A lid for the belt head of a sander, to keep fingers off the wheels. Datum: spindle axis; heights from the carrier's top pads; mm.
- Wheels beneath: 76 diameter at (0, 0) and 38 at (214, 19). The belt's upper edge is 21.5 below the pads.
- A 610 belt must lift off over the lid.
- Carrier: M4 threads at (0, ±24), and room for a nut under (148, 22).
- A 27 mm spindle knob at (0, 0) passes through.
- A lever 2 thick, at y 5.5 to 7.5, swings between x 66 and 178, and the lid stops it at both ends, with about 5 N.
- An M5 tracking stud at (187, 22.5) shifts from -5 to +2.5 in x; its spring pushes up with 20 N.
- The running direction must be marked permanently: the belt's run on the +y side goes towards -x.
- 20,000 a year.

The lid has to be thin, stiff and smooth for the belt to slide over, so it is a shallow drawing in 1 mm DC01, painted black. It is 13 mm deep, and its wall slopes by 14 degrees, which lets it draw in one stroke and leads the belt over it. The top edge has a 3 mm radius.

Its outline follows the two wheels but stays inside them, and measures about 600 mm round at the lower edge. A 610 mm belt therefore passes with 10 mm to spare.

The openings are pierced after drawing: 33 mm round the spindle knob, 4.4 mm for the two screws, and 4 mm for a stud near the tracking knob, where the spring pushes up. The lever's slot is 112 x 3.4 mm, and its ends are the lever's stops. A slot 5.6 mm wide lets the tracking stud shift with 0.8 mm over at each end. An arrow, embossed 0.4 mm, shows the running direction and cannot rub off like a label.

The model, in CadQuery:

```python
"""Top cover. Its origin is on the spindle axis, in the lid's top face, 1 mm above the carrier's pads."""

import math
import cadquery as cq

IDLER_AT = (214, 19)  # from the spindle
COVER_H = 13
HOOD_T = 1
HOOD_SCREW_Y = 24
HOOD = [(0, 0, 37.5), (IDLER_AT[0] - 3, IDLER_AT[1], 18)]  # a belt passes over it
HOOD_ARROW = (43, 13)
HOOD_STUD = (148, 22)  # a flush stud holds the cover down by the tracking knob
FORK_Y = 8
FORK_T = 2
FORK_TRAVEL = (-5, 2.5)
SHIMS = (0.3, 0.5)
LEVER_Y = FORK_Y - SHIMS[1] - FORK_T
LEVER_SLOT = (66, 178)
TRACK_AT = (187, 22.5)


def polar(radius, angle):
    return radius * math.cos(math.radians(angle)), radius * math.sin(math.radians(angle))


def arrow(length):
    return [(x * length / 20, y * length / 20) for x, y in ((-10, -1), (0, -1), (0, -3), (10, 0), (0, 3), (0, 1), (-10, 1))]


def hood_plan(grow):
    """The outline of a band round the two wheels of the hood, at the foot of the cover."""
    (x0, y0, r0), (x1, y1, r1) = HOOD
    along = math.degrees(math.atan2(y1 - y0, x1 - x0))
    spread = math.degrees(math.acos((r0 - r1) / math.hypot(x1 - x0, y1 - y0)))

    def on_wheel(wheel, angle):
        x, y, radius = wheel
        dx, dy = polar(radius + grow, angle)
        return x + dx, y + dy

    return (
        cq.Workplane("XY", origin=(0, 0, -COVER_H))
        .moveTo(*on_wheel(HOOD[0], along - spread))
        .lineTo(*on_wheel(HOOD[1], along - spread))
        .threePointArc(on_wheel(HOOD[1], along), on_wheel(HOOD[1], along + spread))
        .lineTo(*on_wheel(HOOD[0], along + spread))
        .threePointArc(on_wheel(HOOD[0], along + 180), on_wheel(HOOD[0], along - spread))
        .close()
    )


def hood_form(wall):
    form = (
        hood_plan(-wall / math.cos(math.radians(14)))
        .extrude(COVER_H - wall, taper=14)
        .edges(">Z")
        .fillet(3 - wall)
    )
    # An embossed arrow shows the way that the belt runs
    plane = cq.Plane(origin=(*HOOD_ARROW, -wall), xDir=(-1, 0, 0), normal=(0, 0, 1))
    emboss = cq.Workplane(plane).polyline(arrow(30)).close()
    if wall:
        emboss = emboss.offset2D(-wall / 2, "arc")
    return form.union(emboss.extrude(0.4))


def hood_holes():
    holes = (
        cq.Workplane("XY")
        .circle(16.5)
        .pushPoints([(0, -HOOD_SCREW_Y), (0, HOOD_SCREW_Y)])
        .circle(2.2)
        .pushPoints([HOOD_STUD])
        .circle(2)
        .pushPoints([(TRACK_AT[0] + sum(FORK_TRAVEL) / 2, TRACK_AT[1])])
        .slot2D(FORK_TRAVEL[1] - FORK_TRAVEL[0] + 1 + 5.6, 5.6)
        .extrude(-2 * HOOD_T)
    )
    lever_slot = (
        cq.Workplane("XY")
        .center(sum(LEVER_SLOT) / 2, LEVER_Y + FORK_T / 2)
        .rect(LEVER_SLOT[1] - LEVER_SLOT[0], FORK_T + 2 * 0.7)
        .extrude(-2 * HOOD_T)
        .edges("|Z")
        .fillet(0.5)
    )
    return holes.union(lever_slot)


def make_top_cover():
    return hood_form(0).cut(hood_form(HOOD_T)).cut(hood_holes())


result = make_top_cover()
```
